- Gripping surface between a robot's turntable and the flat underside of a 600 kg rack. Eight equal pieces cover the table: 1,600 a year.
- Datum: the table's flat upper face and its axis.
- The table's radius is 320 mm. A cover ring fills its middle out to radius 187 and stands 4 mm high; the rack must not touch it.
- The rack must not slide in a stop of 1.5 m/s², nor when the table turns it.
- The floor and the racks are dusty, and oil can drip from the goods.
- A worn piece should be replaceable alone.

Holding the rack in the stop takes 600 × 1.5 = 900 N, a friction of only 0.15. The turn can ask for more: the table's gearbox bears a peak of 64 N m, and 7:1 from pinion to table makes that 448 N m, or 1,720 N at the pads' mean radius of 0.26 m, a friction of 0.29. Dry rubber gives 0.5 or more, so it does both.

NBR stands the oil, but it doesn't grip through it: an oil film can bring the friction below 0.15, and then the rack can slide. Goods that drip therefore need a tray under them in the rack, and an oily pad or rack must be wiped clean before the robot carries with it again.

The pad is 5 mm thick and so ends 1 mm above the cover ring. Pressure is low: the eight pads touch over about 0.175 m², which gives 5,900 N/0.175 m² = 0.034 MPa. The rubber hardly sinks and the ring stays clear.

Each pad is an eighth of the ring, from radius 187.5 to 320, with parallel 4 mm gaps to its neighbours. As all eight are alike, one mould of about 240 mm width makes them, where a whole ring would need one of 640.

Three curved and six straight grooves, 3 wide and 1.5 deep, give dust somewhere to go. The underside is plain for bonding, and the mould parts there, so its lower half is flat.

The model, in FreeCAD:

```python
"""Pad."""

import math
import FreeCAD as App
import Part
from FreeCAD import Vector

GAP = 0.5  # between the cover ring and the pad
TABLE_R = 320
RING_R = 187
PADS, PAD_T, PAD_GAP, PAD_CELLS, PAD_RINGS, GROOVE_W, GROOVE_DEEP = 8, 5, 4, 7, (215, 245, 280), 3, 1.5
Z = Vector(0, 0, 1)
SIDES = (-1, 1)  # the straight edges, toward -y and +y


def polar(r, degrees):
    return Vector(r * math.cos(math.radians(degrees)), r * math.sin(math.radians(degrees)), 0)


def sector(r0, r1, gap):
    """One of the turntable's sectors, about +x, with parallel gaps to its neighbours."""
    edge = lambda r, s: polar(r, s * (180 / PADS - math.degrees(math.asin(gap / 2 / r))))
    inner, outer = [Part.Arc(edge(r, -1), Vector(r, 0, 0), edge(r, 1)).toShape() for r in (r0, r1)]
    low, high = [Part.makeLine(edge(r0, s), edge(r1, s)) for s in SIDES]
    return Part.Face(Part.Wire([low, outer, high, inner]))


pad = sector(RING_R + GAP, TABLE_R, PAD_GAP).extrude(Z * PAD_T)

floor = PAD_T - GROOVE_DEEP
height = GROOVE_DEEP + 1  # the grooves' cutters stand out of the top
grooves = []
for r in PAD_RINGS[::-1]:
    outer = Part.makeCylinder(r + GROOVE_W / 2, height, Vector(0, 0, floor))
    inner = Part.makeCylinder(r - GROOVE_W / 2, height, Vector(0, 0, floor))
    # half a turn keeps the seams off the pad
    grooves.append(outer.cut(inner).rotated(Vector(0, 0, 0), Z, 180))

length = TABLE_R - RING_R + 10
corner = Vector((RING_R + TABLE_R) / 2 - length / 2, -GROOVE_W / 2, floor)
for k in range(1, PAD_CELLS):
    bar = Part.makeBox(length, GROOVE_W, height, corner)
    grooves.append(bar.rotated(Vector(0, 0, 0), Z, 360 / PADS * (k / PAD_CELLS - 0.5)))

pad = pad.cut(grooves[0].multiFuse(grooves[1:])).removeSplitter()

result = pad
Part.show(result)
```
